A ball screw is held endways by two angular-contact bearings, 12 × 28 × 8, pushed into a housing against a shoulder. Something has to clamp their outer rings there.

Measure from the exposed face of the pair. The 28 mm seat goes on for 1 mm, then the housing opens to a 44 mm bore. Four M3 screws come through the housing from behind, on a 36 mm circle at 45° to the vertical, and their tips reach 6.5 mm. The outer ring's face is 24 mm inside and 28 mm outside.

In the middle turn a 16 mm spacer and, from 6 mm to 12 mm, a locknut 18 mm across its flats. These must not be touched.

The screw pushes outward with up to 1,100 N. Two are fitted to each machine, so 400 a year. It works indoors under a cover, with some grease about.

The clamp must press the outer rings and nothing else, so it is a flanged ring with a nose. I turn it from C45 bar, drill and tap it in a jig, and blacken it.

The nose is 27.8 mm across and 1.8 mm long. It enters the last 1 mm of the seat and still leaves 0.8 mm between flange and housing, so the screws always pull on the bearings. The 24 mm bore matches the ring's face and clears the locknut's corners, 20.8 mm across, by 1.6 mm.

The flange is 43 mm across in the 44 mm bore and 5 mm thick, tapped right through. With the tips at 6.5 mm, each screw holds in 4.7 mm of thread. At 1,100 N each carries 275 N, or about 55 MPa in an M3.

Small chamfers on the nose and the flange's rim ease it into place.

The model, in CadQuery:

```python
"""Retainer."""

import cadquery as cq

RETAINER = 5
RETAINER_NOSE = 1.8


class Wide:
    """Sizes of the screw drive that the ring belongs to."""
    fixed = (12, 28, 8)  # 7001
    room, retainer_circle, retainer_turn = 44, 36, 45


def retainer_profile(s):
    """(radius, z) round the ring. Its nose enters the bearing seat and presses the outer rings."""
    inside, nose, rim, end, edge = s.fixed[1] / 2 - 2, s.fixed[1] / 2 - 0.1, s.room / 2 - 0.5, RETAINER_NOSE + RETAINER, 0.3
    return [(inside, 0), (nose - edge, 0), (nose, edge), (nose, RETAINER_NOSE), (rim - edge, RETAINER_NOSE), (rim, RETAINER_NOSE + edge), (rim, end), (inside, end)]


profile = retainer_profile(Wide)

result = (
    cq.Workplane("XZ")
    .polyline(profile)
    .close()
    .revolve(360, (0, 0), (0, 1))
    .faces(">Z")
    .workplane(origin=(0, 0, 0))
    .polarArray(Wide.retainer_circle / 2, Wide.retainer_turn, 360, 4)
    .hole(3)
)
```
